This screw closes the wire clamp of a breaker terminal. Its tip bears on a fixed copper strip while the clamp climbs along its thread.

All distances run forward from the strip's face, along the screw's axis:
- The clamp has an M5 x 0.8 thread, 4 mm long. Its front face travels from 4.45 to 11.45 mm.
- The case's front wall begins at 14.9 mm. Its access hole is countersunk, from 8.4 mm wide there to 7.2 mm at 15.5 mm, and goes on at 7 mm.
- Behind that wall there is room for 8.2 mm across, centred on the screw's axis: a rivet boss stands beside the head.

The two case halves close round the screw, and it must never fall out, even fully slackened. Fitters tighten it through the hole to 2.5 N m, with a cross-tip driver or a flat blade of 4 x 0.8 mm. That puts about 2.5/(0.2 x 0.005) = 2,500 N on the strip.

Indoor panels. Two per breaker makes 2 million a year.

Torque sets the material. At the thread's 4 mm root, 2.5 N m gives 16 x 2,500/(π x 4³) = 199 MPa of shear between head and clamp. That loads the steel like 1.73 x 199 = 344 MPa of tension, too much for soft steel, so the screw is 23MnB4, hardened after forming.

The head is 7.8 mm across and cannot pass the 7 mm hole. Its domed top enters the countersink, with 0.6 mm of end float. Below the head the screw is 12.5 mm long, so 1 mm remains between head and clamp when the clamp is fully forward. The tip is flat over 4 mm to spread the load on the copper, and a 0.5 mm chamfer starts it in the thread.

A cross recess, 2.2 mm deep, and a slot, 1 mm wide and 1.2 mm deep, share the head, so either driver fits.

Cold heading forms head and recess without chips, and the thread is rolled. Zinc plating protects against rust.

CAD program (OpenSCAD, mm):

```openscad
// Terminal screw. Z runs forward from the underside of the head; the tip, which meets the strip's face, is at z = -12.5.

$fn = 96;

SCREW_D = 5;
SCREW_L = 12.5;
HEAD_D = 7.8;
HEAD_H = 3.2;
CROSS_ARM = [[2.7, -11], [2.7, 11], [1.6, 18], [1.45, 40], [2.6, 45], [1.45, 50], [1.6, 72]];  // radius and angle
CROSS_DEPTH = 2.2;
SLOT_W = 1;
SLOT_DEPTH = 1.2;
eps = 0.01;

function polar(radius, angle) = radius * [cos(angle), sin(angle)];

// Arc of radius r that rounds the convex corner p between a and b, counterclockwise.
function rounded(a, p, b, r, steps = 16) =
    let (
        start = atan2(p.y - a.y, p.x - a.x),
        turn = atan2(b.y - p.y, b.x - p.x) - start,
        centre = p - polar(r * tan(turn / 2), start) + polar(r, start + 90)
    )
    [for (i = [0 : steps]) centre + polar(r, start - 90 + turn * i / steps)];

SCREW_SECTION = [
    [0, -SCREW_L], [SCREW_D / 2 - 0.5, -SCREW_L], [SCREW_D / 2, 0.5 - SCREW_L], [SCREW_D / 2, 0], [HEAD_D / 2, 0],
    [HEAD_D / 2, 2.1],
    each rounded([HEAD_D / 2, 2.1], [2.6, HEAD_H - 0.2], [1.1, HEAD_H], 5),
    [1.1, HEAD_H], [1.1, 0.9], [0, 0.3]
];
CROSS = [for (k = [0 : 3]) for (arm = CROSS_ARM) polar(arm[0], 90 * k + arm[1])];

difference() {
    rotate_extrude() polygon(SCREW_SECTION);

    // straight-walled recess
    translate([0, 0, HEAD_H - CROSS_DEPTH])
        linear_extrude(CROSS_DEPTH + eps) polygon(CROSS);

    // slot
    translate([-(HEAD_D + 1) / 2, -SLOT_W / 2, HEAD_H - SLOT_DEPTH])
        cube([HEAD_D + 1, SLOT_W, SLOT_DEPTH + eps]);
}
```
